This part is the backbone of a small balancing robot. It ties two cross tubes together and carries the electronics, the battery and the nose cover. Datum: midway between the tube axes, x to the rear, z up.

- Tubes: axes at x ±45, z 0, each 68 mm across, with a flat at z 33 and M4 threads at y ±10.5. The flat runs only from y -38.2 to 38.2; beyond it the tube stands 1 mm higher, so the plate must fit between.
- Circuit board: six M3 posts at x -64, 26 and 92, y ±32. Its relay and fuse need openings beneath them, centred at x 0 and x 88.
- Battery cradle: four M4 posts at x -73 and 103, y ±32.
- Nose cover: two M3 screws enter from the front at y ±24.5, z -7, and seat against the plane x -87.
- Load: the leg drives twist the tubes with 18 N m each, in opposite senses. A plate 64 mm below it takes the other half of that couple.
- Dry use; 100 a year.

The plate must reach two levels: the tube flats at z 33 and the nose screws at z -7. One sheet with one bend does both and saves a bracket. At 100 a year, laser cutting and a press brake need no special tool.

I take 5052-H32, 3 mm thick, because it bends well; the inside radius is 3 mm. The front tab is 58 mm wide and ends at z -12.5. Its two M3 threads have six turns in the sheet, enough for a cover.

The twist gives 18 / 0.064 = 280 N along the plate. The weakest section between the tubes is beside the middle opening, 36 x 52 mm, where 24 mm of the 76 mm width remains. That is 72 mm² and 4 MPa, so the openings leave strength to spare. Two more, 28 x 12 mm, lie over the tubes between the screws and save weight. All post and tube holes are plain clearance holes, cut in the same pass as the outline.

The model, in CadQuery:

```python
"""Deck. The chassis plate; its front is bent down to carry the shell's chin."""

import cadquery as cq

CLEARANCE = {2.5: 2.7, 3: 3.4, 4: 4.5, 5: 5.5, 6: 6.6}

HIP_SPACING = 90
TUBE_FLAT = 33  # the deck lies on it
DECK_SCREW_Y = 10.5
SHEET = 3  # deck and belly plate
DECK_TOP = TUBE_FLAT + SHEET
DECK_FRONT, DECK_REAR, DECK_HALF, DECK_BEND = -87, 109, 38, 3
TAB_HALF, TAB_BOTTOM, CHIN_Y, CHIN_Z = 29, -12.5, 24.5, -7
STANDOFF, PILLAR = 3, 4  # screw sizes
STANDOFFS = [(x, y) for x in (-64, 26, 92) for y in (-32, 32)]
PILLARS = [(x, y) for x in (-73, 103) for y in (-32, 32)]
HIP_X = (-HIP_SPACING / 2, HIP_SPACING / 2)
DECK_TUBE_HOLES = [(x, y) for x in HIP_X for y in (-DECK_SCREW_Y, DECK_SCREW_Y)]
DECK_BEND_X = DECK_FRONT + SHEET + DECK_BEND
PLATE_FRONT = DECK_BEND_X + 3
TAB_CORNER = 4
DECK_WINDOWS = [(x, (28, 12, 3)) for x in HIP_X] + [(0, (36, 52, 6)), (88, (18, 48, 6))]  # for lightness, and for the main board's relay and fuse

axis_z = TUBE_FLAT - DECK_BEND

plate = (
    cq.Workplane("XY", origin=(PLATE_FRONT, 0, TUBE_FLAT))
    .box(DECK_REAR - PLATE_FRONT, 2 * DECK_HALF, SHEET, centered=(False, True, False))
    .edges("|Z and <X")
    .fillet(3)
    .edges("|Z and >X")
    .fillet(6)
)

# the bend and the tab below it
tab = (
    cq.Workplane("XZ")
    .moveTo(PLATE_FRONT, DECK_TOP)
    .lineTo(DECK_BEND_X, DECK_TOP)
    .tangentArcPoint((DECK_FRONT, axis_z), relative=False)
    .lineTo(DECK_FRONT, TAB_BOTTOM)
    .lineTo(DECK_FRONT + SHEET, TAB_BOTTOM)
    .lineTo(DECK_FRONT + SHEET, axis_z)
    .tangentArcPoint((DECK_BEND_X, TUBE_FLAT), relative=False)
    .lineTo(PLATE_FRONT, TUBE_FLAT)
    .close()
    .extrude(TAB_HALF, both=True)
    .faces("<Z")
    .edges("|X")
    .fillet(TAB_CORNER)
)

deck = plate.union(tab)

for x, (length, width, radius) in DECK_WINDOWS:
    window = (
        cq.Workplane("XY", origin=(x, 0, TUBE_FLAT))
        .box(length, width, SHEET, centered=(True, True, False))
        .edges("|Z")
        .fillet(radius)
    )
    deck = deck.cut(window)

for places, screw in ((DECK_TUBE_HOLES, 4), (STANDOFFS, STANDOFF), (PILLARS, PILLAR)):
    deck = deck.cut(
        cq.Workplane("XY", origin=(0, 0, TUBE_FLAT))
        .pushPoints(places)
        .circle(CLEARANCE[screw] / 2)
        .extrude(SHEET)
    )

chin_holes = (
    cq.Workplane("YZ", origin=(DECK_FRONT, 0, 0))
    .pushPoints([(-CHIN_Y, CHIN_Z), (CHIN_Y, CHIN_Z)])
    .circle(3 / 2)
    .extrude(SHEET)
)

result = deck.cut(chin_holes)
```
